- Closes the service opening in the shoulder of a robot arm and completes its outer shape.
- The shoulder is a casting of two barrels, each 154 mm across, at right angles. A plane at 45° cuts off the outer corner, 2.8 mm outside the crossing of their axes. Datum: the middle of that cut face, x across the barrels, y along the slope.
- The cover continues both barrels flush and may stand up to 95 mm above the face.
- M4 threads in the casting: (0, ±95) and (±56, ±55).
- Between them lies a foam gasket, 1.5 mm thick, which must be squeezed to 1 mm.
- A curved status light, about 96 x 12 mm, shows through the crown along y; its lens is bonded in from inside.
- IP67, daily washing, knocks from people. Taken off for service.
- 1,500 a year.

At 1,500 a year a mould gives the curved skin, the screw pockets and the light's slot in one shot. PC-ABS stands knocks, and the wall is 2.5 mm.

The screws sit in deep pockets that run down to the rim, so they press straight on the casting and not on the arched shell. Each pocket is 8 mm wide at its floor, for a 7 mm head, and opens by 1° for draft. The 2.5 mm floor has a 5.92 mm hole, into which a 6 mm knurled brass limiter is pressed. The limiter carries the screw's force and fixes the gasket's gap at 1 mm.

The slot for the light is about 96 mm long and 12 mm wide, and narrows outward by 1° a side, so that its core draws. The gate lies under the rim in the middle of one long side. There the wall grows to 3.3 mm, which leaves a sealing land behind the gate's mark.

The model, in FreeCAD:

```python
"""Shoulder cover. z = 0 is its rim, which lies on the squeezed gasket, 1 mm above the casting's cut face."""

import math
import FreeCAD as App
import Part
from FreeCAD import Vector

SHOULDER_ROWS = (
    (-77, -200, 77, -200, 154), (-77, -170, 77, -160, 154), (-77, -140, 77, -90, 154), (-77, -113, 77, 0, 154),
    (-77, -91, 77, 54, 154), (-91, -77, 54, 77, 154), (-113, -77, 0, 77, 154), (-135, -77, -90, 77, 154),
    (-160, -77, -150, 77, 154), (-182, -77, -182, 77, 154))
COVER_WALL = 2.5
COVER_DRAFT = 1
COVER_FLOOR = 2.5  # under a screw's head
POCKET_D = 8
BOSS_D = 11
GASKET_FITTED = 1
LIMITER_D = 6
GATE_RELIEF = 1.7
GATE_RELIEF_R = 12
GATE_LAND = 1.6  # of the cover's rim, behind the round notch that keeps the gasket clear of the gate
LIGHT_LENGTH, LIGHT_WIDTH = 97, 13

SEAT_X, SEAT_Z, SEAT_ANGLE = 2, 2, 45
SCREWS = ((0, 95), (56, 55), (-56, 55), (56, -55), (-56, -55), (0, -95))


def cover_plane():
    """The slanted plane on which the cover sits."""
    a = math.radians(SEAT_ANGLE)
    normal = Vector(math.cos(a), 0, math.sin(a))
    x_dir = Vector(0, 1, 0)
    turn = App.Rotation(x_dir, normal.cross(x_dir), normal, "ZXY")
    return App.Placement(Vector(SEAT_X, 0, SEAT_Z) + normal * GASKET_FITTED, turn)


def spans(rows):
    """The uniform cubic spline that the rows steer, as one set of four Bezier rows for each span."""
    count = len(rows) - 3
    knots = [0] * 3 + list(range(count + 1)) + [count] * 3

    def blossom(span, *at):
        d = [list(r) for r in rows[span:span + 4]]
        for level, t in enumerate(at, 1):
            for j in range(3, level - 1, -1):
                share = (t - knots[span + j]) / (knots[span + j + 4 - level] - knots[span + j])
                d[j] = [u + share * (v - u) for u, v in zip(d[j - 1], d[j])]
        return d[3]

    return [[blossom(k, *[k] * (3 - n), *[k + 1] * n) for n in range(4)] for k in range(count)]


def thinner(rows, wall):
    """The rows of the room inside a wall."""
    def shifted(k, first, across):
        rail = [Vector(r[first], r[first + 1], 0) for r in rows]
        ways = [(b - a).normalize() for a, b in zip(rail, rail[1:])][max(k - 1, 0):k + 1]
        mean = (ways[0] + ways[-1]).normalize()
        normal = Vector(-mean.y, mean.x, 0)
        opposite = Vector(rows[k][across], rows[k][across + 1], 0)
        inward = math.copysign(1, normal.dot(opposite - rail[k]))
        p = rail[k] + normal * (inward * wall / mean.dot(ways[0]))
        return p.x, p.y

    return [(*shifted(k, 0, 2), *shifted(k, 2, 0), r[4] - 2 * wall) for k, r in enumerate(rows)]


def skin(wall=0.0):
    """The link's body, lofted through half ellipses between its two outlines; with a wall, the room inside it."""
    rows = thinner(SHOULDER_ROWS, wall) if wall else SHOULDER_ROWS
    weights = [1, 1 / 3, 1 / 3, 1]
    to_local = cover_plane().inverse()

    def half(row, side):
        xi, zi, xo, zo, width = row
        return [to_local.multVec(Vector(*p)) for p in ((xi, 0, zi), (xi, side * width, zi), (xo, side * width, zo), (xo, 0, zo))]

    def patch(span, side):
        surface = Part.BezierSurface()
        surface.increase(3, 3)
        for i, row in enumerate(span, 1):
            for j, (pole, weight) in enumerate(zip(half(row, side), weights), 1):
                surface.setPole(i, j, pole, weight)
        return surface.toShape()

    def arc(row, side):
        curve = Part.BezierCurve()
        curve.setPoles(half(row, side))
        for i, weight in enumerate(weights, 1):
            curve.setWeight(i, weight)
        return curve.toShape()

    faces = [patch(span, side) for span in spans(rows) for side in (1, -1)]
    ends = [Part.Face(Part.Wire([arc(r, side) for side in (1, -1)])) for r in (rows[0], rows[-1])]
    body = Part.makeCompound(faces + ends)
    body.sewShape()
    return Part.Solid(body.Shells[0])


def above(height=0.0):
    """The corner of the link that the cover's plane cuts off."""
    return Part.makeBox(200, 260, 150, Vector(-100, -130, height))


def drafted(spots, diameter, start, draft, height=100):
    """Cones that open upward from z = start."""
    cones = []
    for x, y in spots:
        cone = Part.makeCone(diameter / 2, diameter / 2 + height * math.tan(math.radians(draft)), height, Vector(x, y, start))
        # the seam faces the cover's wall, so that it does not split a boss
        cone.rotate(Vector(x, y, start), Vector(0, 0, 1), math.degrees(math.atan2(y, 2 * x)))
        cones.append(cone)
    return cones


def light_slot():
    """It widens inward, for draft."""
    height = 60
    y = (LIGHT_LENGTH - LIGHT_WIDTH) / 2

    def outline(r, z):
        return Part.Wire([
            Part.LineSegment(Vector(r, -y, z), Vector(r, y, z)).toShape(),
            Part.Arc(Vector(r, y, z), Vector(0, y + r, z), Vector(-r, y, z)).toShape(),
            Part.LineSegment(Vector(-r, y, z), Vector(-r, -y, z)).toShape(),
            Part.Arc(Vector(-r, -y, z), Vector(0, -y - r, z), Vector(r, -y, z)).toShape()])

    r = LIGHT_WIDTH / 2
    return Part.makeLoft([outline(r, 40), outline(r - height * math.tan(math.radians(COVER_DRAFT)), 40 + height)], True, True)


def gate_edge(body):
    """Where the rim lies farthest to the link's back. The gate lies under it there, and its vestige stands free in the seam; rim and gasket seal in a bow behind it."""
    rim = min(body.Faces, key=lambda f: f.CenterOfMass.z).OuterWire
    edge = max(rim.discretize(Number=361)[:-1], key=lambda p: p.x)
    return edge.x, round(edge.y)


def relief_centre(body):
    x, y = gate_edge(body)
    return x - GATE_RELIEF + GATE_RELIEF_R, y


def cover_outside(body):
    """The cover as a solid, with the pockets for its screws."""
    solid = body.cut(drafted(SCREWS, POCKET_D, COVER_FLOOR, COVER_DRAFT))
    holes = [Part.makeCylinder((LIMITER_D - 0.08) / 2, COVER_FLOOR, Vector(x, y, 0)) for x, y in SCREWS]  # the limiter's knurl bites in
    return solid.cut(holes)


def cover_inside(body):
    """The room under the cover, less the bosses round the pockets and the bow behind the gate."""
    room = skin(COVER_WALL).common(above(-1))
    room = room.cut(drafted(SCREWS, BOSS_D, -2, COVER_DRAFT))
    return room.cut(drafted([relief_centre(body)], 2 * (GATE_RELIEF_R + GATE_LAND), -2, COVER_DRAFT))


body = skin().common(above())
shell = cover_outside(body).cut(cover_inside(body))
shell = shell.cut(light_slot())

result = shell
Part.show(result)
```
